The belt of a tracked robot is tightened by drawing its idler axle along slots in the two side plates. One anchor on the outside of each plate takes the pull of the tensioning screw.

Datum: the plate's outer face, midway between two M4 threads in it that stand 15 mm apart, one above the other.
- The axle's end lies 41 mm in front. It has an M4 cross thread whose axis is 6.35 mm off the plate, pointing at the datum.
- The axle must come at least 10 mm nearer, and stay where it is set.
- The plate's end, rounded to a 52 mm radius, lies 11 mm behind the datum.
- Pull: 550 N at peak motor torque.
- Wet and gritty; adjusted with hand tools from the robot's end.
- 400 a year.

A long M4 screw through the anchor into the axle draws the axle back, and a nut on the screw locks it against the anchor's front face. The anchor itself is then only a block with three plain holes.

It is sawn from 12.7 mm flat bar. Half that thickness is 6.35 mm, so a hole through the middle lines up with the axle's thread. Along the belt it measures 15.9 mm, which ends inside the plate's edge and leaves the screw's head free for a key. Its height of 25 mm takes two fixing holes 15 mm apart, with the tension screw passing between them.

The pull acts 6.35 mm above the plate and tries to tip the block: 550 × 6.35 / 7.9 = 440 N, shared by two M4 screws. All holes are 4.5 mm clearance, so nothing is tapped. The 6061 needs no coating here.

The model, in CadQuery:

```python
"""Tension block."""

import cadquery as cq

CLEAR = {3: 3.4, 4: 4.5, 5: 5.5, 6: 6.6, 8: 9, 12: 13}
BLOCK = (15.875, 25, 12.7)
BLOCK_SCREW_Y = 7.5
BOTH = (-1, 1)

block = (
    cq.Workplane("XY")
    .box(*BLOCK, centered=(True, True, False))
    .faces(">Z")
    .workplane(origin=(0, 0, BLOCK[2]))
    .pushPoints([(0, s * BLOCK_SCREW_Y) for s in BOTH])
    .hole(CLEAR[4])
    .faces(">X")
    .workplane(origin=(BLOCK[0] / 2, 0, BLOCK[2] / 2))
    .hole(CLEAR[4])
)

result = block
```
